A welded steel pedestal carries an industrial robot. This part is its lowest piece and ties the walls to a concrete floor.

Positions are from the pedestal's vertical axis.
- Four wall plates, 20 thick and 282 wide, stand on it square to the sides, outer faces at 346 mm.
- Four wall plates, 12 thick and 305 wide, stand across the diagonals, outer faces at 308 mm.
- Four ribs, 40 thick, run outward along the diagonals to 448 mm.
- All of these are mild steel and are welded on.
- Eight M20 floor anchors stand at radius 415 mm, 11° either side of each diagonal.
- Load: 1,890 kg with the payload, a tilting moment of 20 kN m in any direction and a twist of 6.4 kN m.
- Plot: 900 x 900 mm. Fitters handle the edges.
- Indoors, painted with the pedestal.
- 1,000 a year.

Everything on this piece is flat, so I flame-cut it from 40 mm S235 plate, which welds to the mild steel walls. The outline is an octagon, 816 mm across the sides. Its diagonal edges lie 459 mm out, which leaves about 10 mm beyond the ribs for the weld.

The worst anchor pulls 20 kN m x 415 mm / 688,900 mm² = 12 kN. It stands 99 mm outside the diagonal wall. Over a strip 160 mm wide the plate bends at 12,000 x 99 / 42,700 = 28 MPa, so 40 mm is stiff rather than strained.

The middle carries nothing. A 540 mm opening takes out 72 kg and still leaves 26 mm inside the diagonal walls. The anchor holes are 24 mm, drilled, so that the M20 anchors may stand up to 2 mm off their places in the concrete. Outline and opening get a 1 mm chamfer on both faces.

CAD program (CadQuery, mm):

```python
"""Pedestal foot."""

import math
import cadquery as cq

SIDES = (1, -1)
RAW_BREAK = 1

FOOT_HALF, FOOT_FLAT, FOOT_T, FOOT_BORE = 408, 241, 40, 540
ANCHOR_ANGLES = [a + s * 11 for a in (45, 135, 225, 315) for s in SIDES]
ANCHOR_HOLES = [(415 * math.cos(math.radians(a)), 415 * math.sin(math.radians(a))) for a in ANCHOR_ANGLES]


def octagon(half, flat):
    return [(half, -flat), (half, flat), (flat, half), (-flat, half), (-half, flat), (-half, -flat), (-flat, -half), (flat, -half)]


blank = (
    cq.Workplane("XY")
    .polyline(octagon(FOOT_HALF, FOOT_FLAT))
    .close()
    .moveTo(0, 0)
    .circle(FOOT_BORE / 2)
    .extrude(FOOT_T)
)

foot = (
    blank.faces("|Z")
    .edges()
    .chamfer(RAW_BREAK)
    .faces(">Z")
    .workplane(origin=(0, 0, FOOT_T))
    .pushPoints(ANCHOR_HOLES)
    .cskHole(24, 25, 90)
)

result = foot
```
